The tray of a tape picker is a tunnel with one open long side. At each end of that side, this part ties the roof to the floor. 10,000 are needed a year.

Datum: the common axis of the two screw holes, at the floor pad's lower face; "out" is away from the tunnel.

- Floor pad: faces down at height 0. Roof pad: faces up at height 35.55 mm. Both are about 6.8 mm wide and end 4.2 mm out from the axis.
- Each pad has a pilot hole for a 2.2 mm thread-forming screw on the axis.
- A moving guard passes between the pads, up to 3.8 mm out, at heights 14 to 27 mm.
- A moving web passes 1.4 mm above the roof pad, from 3.5 mm inward of the axis.
- Load: 20 N up or down at the roof's edge.
- Indoors, dry.

The part has to reach round both pads and stay thin on top, so it is a C of steel strip: DC01, 0.91 mm thick and 7 mm wide, stamped and bent. The upper flange leaves 0.49 mm under the passing web.

The back's inner face stands 5.29 mm out, which clears the guard by 1.5 mm. The bends have 0.9 mm inside radius and begin just beyond the pads' edges, so the flanges lie flat.

The back is 5.75 mm from the screw axis, so 20 N bends it with 115 N mm. On a section of 7 × 0.91 mm that is about 120 MPa, under the 140 MPa at which DC01 may begin to yield. Both flanges have 2.4 mm clearance holes on one axis. The shape is symmetrical, so it fits either way up and at both ends.

CAD program (FreeCAD, mm):

```python
"""Bracket. Origin: the screws' axis, on the inside of the lower flange."""

import FreeCAD as App
import Part
from FreeCAD import Vector

CLEAR_D = 2.4
LAND_Z = 38.3
EAR_W = 7
TAB_Z = (2.75, 8.4)
BRACKET_T, BRACKET_R, BRACKET_X, BRACKET_SCREW_X = 0.91, 0.9, (52.7, 63.5), 57.3
BRACKET_H = LAND_Z - TAB_Z[0]


def block(x, z, r):
    """A box across the bracket's width, with its two edges along Y at the back rounded."""
    box = Part.makeBox(x[1] - x[0], EAR_W, z[1] - z[0], Vector(x[0], -EAR_W / 2, z[0]))
    edges = [e for e in box.Edges
             if abs(e.CenterOfMass.x - x[1]) < 0.01 and abs(e.CenterOfMass.y) < 0.01]
    return box.makeFillet(r, edges)


tip, back = (x - BRACKET_SCREW_X for x in BRACKET_X)
outer = block((tip, back), (-BRACKET_T, BRACKET_H + BRACKET_T), BRACKET_R + BRACKET_T)
inner = block((tip, back - BRACKET_T), (0, BRACKET_H), BRACKET_R)
hole = Part.makeCylinder(CLEAR_D / 2, BRACKET_H + 2 * BRACKET_T, Vector(0, 0, -BRACKET_T))
bracket = outer.cut(inner).cut(hole)

result = bracket
Part.show(result)
```
